The wearer has lost most of the middle finger. This cup sits over the stump and carries a mechanical finger joint at its front.

Datum: centre of the joint's flat back face. The stump lies along −X; Z points out of the back of the hand.

- Stump, from a scan: about 17 mm across at its fullest and 16 mm toward the web. An elastic sleeve about 1 mm thick goes between, squeezes the stump by about 5% of its girth, and must not slip out of the mouth.
- The web of the fingers lies at X −21 in the middle and comes forward to X −18 at the sides.
- The joint's back is 18 mm across, with M2 threads at Y ±5.3, Z 2.5.
- A drum in the joint, 3.4 mm wide with its clearance, reaches 1.2 mm behind the face.
- A 0.9 mm cord comes down from above and enters the joint at Y 0, just above Z 7.6. There it turns over a guide pin, 1.5 mm thick and 6 mm long, at X 0.8, Z 6.8. The pin is pressed in from behind, and the cup must shut it in.
- Load: 5 N across the fingertip, 52 mm ahead of the face.
- 150 a year, each to its own scan.

Every stump differs, so the cup is printed from the scan in PA12 powder and dyed black. It is a barrel, 20.6 mm across at the belly, with a 1.2 mm wall. The outside narrows to about 19.5 mm at the mouth, and the inside with it, so the sleeve is held behind the smaller opening. The mouth is cut to a 20 mm radius, which makes the sides about 2.5 mm shorter than the middle and clears the webs. But it clears them by 1 mm or less, and sharp edges, down to about 60 degrees inside at the sides, would chafe the skin as the hand moves. So both edges are rounded to 0.5 mm, which leaves a flat of about 0.2 mm between them.

The front end is 2.2 mm thick. The drum's pocket takes 1.2 mm of that and leaves 1 mm closed toward the stump. A sloped notch in the upper edge guides the cord down into the joint.

Two M2 countersunk screws go in from inside, so nothing stands out and the sleeve covers their heads. The pinch gives 5 N × 52 mm = 260 N mm. Over the 6.5 mm from the screws to the joint's edge that is 40 N, or 20 N a screw. A fine groove rings the front.

The model, in build123d:

```python
"""Middle thimble. The origin is the joint's pivot, 6 mm ahead of the centre of its back face."""

from build123d import *

MARK_DEPTH = 0.25
BASE_BACK = -6
CORD_SLOT = (1.5, 1.8)
DRUM_R = 6.9
DRUM_W = 2.8
GUIDE = (-5.2, 6.8)
GUIDE_D = 1.5
BASE_SCREWS = [(-5.3, 2.5), (5.3, 2.5)]
THIMBLES = {"index": (19.5, 10.4, 9.8, 6), "middle": (20, 10.3, 9.6, 0)}  # length; radius at the belly, and at the mouth, which closes in behind the stump's end; lean
THIMBLE_WALL, THIMBLE_END, THIMBLE_NOSE, THIMBLE_RIM, THIMBLE_WEB = 1.2, 2.2, 9.1, 1.8, 20  # the mouth is trimmed to this last radius, for the webs of the fingers
LINER_RIB_H = 0.5
LOW = (Align.CENTER, Align.CENTER, Align.MIN)
CUT = Mode.SUBTRACT


def outline(points, plane=Plane.XY, grow=0):
    """A polygon through (x, y) or (x, y, corner radius)."""
    turn = sum(a[0] * b[1] - a[1] * b[0] for a, b in zip(points, [*points[1:], points[0]]))
    with BuildSketch() as sketch:
        Polygon(*[p[:2] for p in points][::1 if turn > 0 else -1], align=None)
        for x, y, radius in (p for p in points if len(p) == 3):
            fillet(sketch.vertices().sort_by_distance((x, y, 0))[0], radius)
        if grow:
            offset(amount=grow)
    return plane * sketch.sketch


def side(points):
    return outline(points, Plane.XZ)


def wide(width, middle=0):
    return middle - width / 2, middle + width / 2


def slab(xs, ys, zs, mode=Mode.ADD):
    with Locations((sum(xs) / 2, sum(ys) / 2, sum(zs) / 2)):
        Box(*(abs(b - a) for a, b in (xs, ys, zs)), mode=mode)


def cross_round(x, z, d, length=40, mode=CUT):
    """A hole or boss along Y."""
    with Locations((x, 0, z)):
        Cylinder(d / 2, length, rotation=(90, 0, 0), mode=mode)


def uprights(points, d, z0, z1, mode=CUT):
    """Holes or bosses along Z."""
    with Locations(*[(x, y, min(z0, z1)) for x, y in points]):
        Cylinder(d / 2, abs(z1 - z0), align=LOW, mode=mode)


def stump_frame(lean):
    """On the joint base's back; the stump lies along -X."""
    return Pos(BASE_BACK, 0, 0) * Rot(0, 0, lean)


def thimble_form(length, belly, mouth, lean, wall=0, end=0, past=0, ribs=()):
    """A barrel behind the joint base, less a wall all round and an end; its mouth is trimmed so far past the thimble's."""
    with BuildPart() as barrel:
        with BuildSketch():
            with BuildLine():
                flank = ThreePointArc((2, THIMBLE_NOSE - wall), (-0.55 * length, belly - wall), (-length - 1, mouth - wall))
                Polyline(flank @ 1, (-length - 1, 0), (2, 0), flank @ 0)
            make_face()
            for inside in ribs:
                with Locations(flank @ (1 - (inside + 1) / flank.length) + (0, 1 - LINER_RIB_H)):
                    Circle(1, mode=CUT)
        revolve(axis=Axis.X)
        uprights([(THIMBLE_WEB - length, 0)], 2 * (THIMBLE_WEB + past), -20, 20, Mode.INTERSECT)
    with BuildPart() as form:
        add(stump_frame(lean) * barrel.part)
        split(bisect_by=Plane.YZ.offset(BASE_BACK - end), keep=Keep.BOTTOM)
    return form.part


sizes = THIMBLES["middle"]

with BuildPart() as seam:  # behind the front rim
    slab(wide(0.5, BASE_BACK - THIMBLE_RIM), wide(30), wide(30))
    add(thimble_form(*sizes, MARK_DEPTH), mode=CUT)
with BuildPart() as cup:
    add(thimble_form(*sizes))
    add(seam.part, mode=CUT)
    add(thimble_form(*sizes, THIMBLE_WALL, THIMBLE_END, 0.5), mode=CUT)
    cross_round(0, 0, 2 * (DRUM_R + 0.3), DRUM_W + 0.6)  # the drum dips into its end
    ramp = [(BASE_BACK, GUIDE[1] + GUIDE_D / 2), (BASE_BACK, 12), (BASE_BACK - 4, 12)]  # the cord's way down to the guide pin
    extrude(side(ramp), CORD_SLOT[1] / 2, both=True, mode=CUT)
    with Locations(*[Pos(BASE_BACK - THIMBLE_END, *at) * Rot(0, -90, 0) for at in BASE_SCREWS]):
        CounterSinkHole(1.1, 2.24, 3, 90)
    fillet(cup.faces().sort_by(Axis.X)[0].edges(), 0.5)  # both edges of the mouth, for the skin of the webs

result = cup.part
```
